Two open-ended housings stand back to back: a screw module, 94 mm wide and 56 mm deep over its front cover, and a motor housing of the same width and 51 mm deep. One part has to close both from above and hold the motor housing to the module. From the joint between them, M3 threads 7 mm deep lie at ±43.5 mm across, 6 and 38 mm toward the front, and 6 and 44 mm toward the rear. Belt pulleys turn 1 mm below the housings' top edge. The load is the weight of the motor housing and of the cables hung from it, and the pull of those cables as the module travels. At 40 machines a year, 40 are needed.

With pulleys 1 mm below, the underside must stay flat, so a plain plate does the job. It is cut from 3.04 mm aluminium sheet, 94 x 107 mm, to the outline of both housings. Corners of 3 mm radius take off the points at hand height.

Four screws hold each housing. Spanning the joint with one plate saves a separate bracket and keeps the sides in line. An M3 x 8 screw passes through the plate and enters the thread by 5 mm.

The holes are 3.4 mm, and only 1.8 mm of metal is left between them and the edge. The shop therefore drills them in a jig after the outline is cut. The plate is small enough to be tumbled, which breaks its edges before painting.

The part in build123d (millimetres):

```python
"""Top plate."""

from collections import namedtuple
from functools import cache
from build123d import *

PZ = (0, 0, 1)
CLEARANCE = {3: 3.4, 4: 4.5, 5: 5.5, 6: 6.6, 8: 9.0}  # ISO 273, medium
COUNTERBORE = {3: 6.2, 4: 8.0, 5: 9.5, 6: 11.0}
POINT = 0.3  # length of a drill's point, in diameters


def grid(u, v, du=0, dv=0):
    return [(du + a * u, dv + b * v) for b in (-1, 1) for a in (-1, 1)]


def on_z(z, xy):
    return [(x, y, z) for x, y in xy]


THIN_PLATE = 3.04
Z_W = 94
Z_D = 56
Z_PORTS, MOTOR_PORTS = grid(43.5, 16, 0, -22), grid(43.5, 19, 0, 25)
MOTOR_COVER_D = 51
Bore = namedtuple("Bore", "kind at into d depth through pitch")
HOLE_TABLE = []  # every hole of the pieces built so far, as a drawing lists them


def seat(point, into):
    """The place of a hole or screw that starts at point and runs along into."""
    return Location(Plane(origin=point, z_dir=-Vector(into)))


def outline(plane, points, windows=()):
    """A sketch through points (u, v), or (u, v, corner radius)."""
    with BuildSketch(plane) as sketch:
        for loop, mode in [(points, Mode.ADD), *((window, Mode.SUBTRACT) for window in windows)]:
            flat = [p[:2] for p in loop]
            area = sum(a[0] * b[1] - a[1] * b[0] for a, b in zip(flat, flat[1:] + flat[:1]))
            Polygon(*(flat if area > 0 else flat[::-1]), align=None, mode=mode)
            for u, v, radius in (p for p in loop if len(p) == 3):
                fillet(sketch.vertices().sort_by_distance((u, v, 0))[0], radius)
    return sketch.sketch


def rectangle(u0, u1, v0, v1, radius=0):
    return [(u, v, radius) if radius else (u, v) for u, v in ((u0, v0), (u1, v0), (u1, v1), (u0, v1))]


def extrude_z(xy, z0, z1, mode=Mode.ADD, windows=()):
    extrude(outline(Plane.XY.offset(z0), xy, windows), amount=z1 - z0, dir=PZ, mode=mode)


def revolve_z(profile, mode=Mode.ADD):
    """Revolves a half section of (diameter, z) about Z."""
    revolve(outline(Plane.XZ, [(d / 2, z) for d, z in profile]), Axis.Z, mode=mode)


def sink(kind, points, into, d, depth, steps, through=False, pitch=0):
    """Cuts a hole of (diameter, depth) steps at each point, and lists it."""
    with BuildPart() as cutter:
        revolve_z([(0, 0), *((diameter, -down) for diameter, down in steps), *([(0, -steps[-1][1])] if steps[-1][0] else [])])
    with Locations(*[seat(point, into) for point in points]):
        add(cutter.part, mode=Mode.SUBTRACT)
    HOLE_TABLE.extend(Bore(kind, tuple(point), tuple(into), d, depth, through, pitch) for point in points)


def drilled(points, into, d, depth, through=True):
    sink("drill", points, into, d, depth, [(d, 0), (d, depth), *([] if through else [(0, depth + POINT * d)])], through)


def recessed(points, into, d, depth, through=False):
    """A flat-bottomed recess or a large clearance hole."""
    sink("recess", points, into, d, depth, [(d, 0), (d, depth)], through)


def cleared(points, into, size, depth, sunk=0):
    """A clearance hole for a screw, counterbored by sunk."""
    if sunk:
        recessed(points, into, COUNTERBORE[size], sunk)
    drilled([tuple(Vector(point) + Vector(into) * sunk) for point in points], into, CLEARANCE[size], depth - sunk)


@cache
def make_top_plate():
    with BuildPart() as plate:
        extrude_z(rectangle(-Z_W / 2, Z_W / 2, -Z_D, MOTOR_COVER_D, 3), 0, THIN_PLATE)
        cleared(on_z(0, Z_PORTS + MOTOR_PORTS), PZ, 3, THIN_PLATE)
    return plate.part


result = make_top_plate()
```
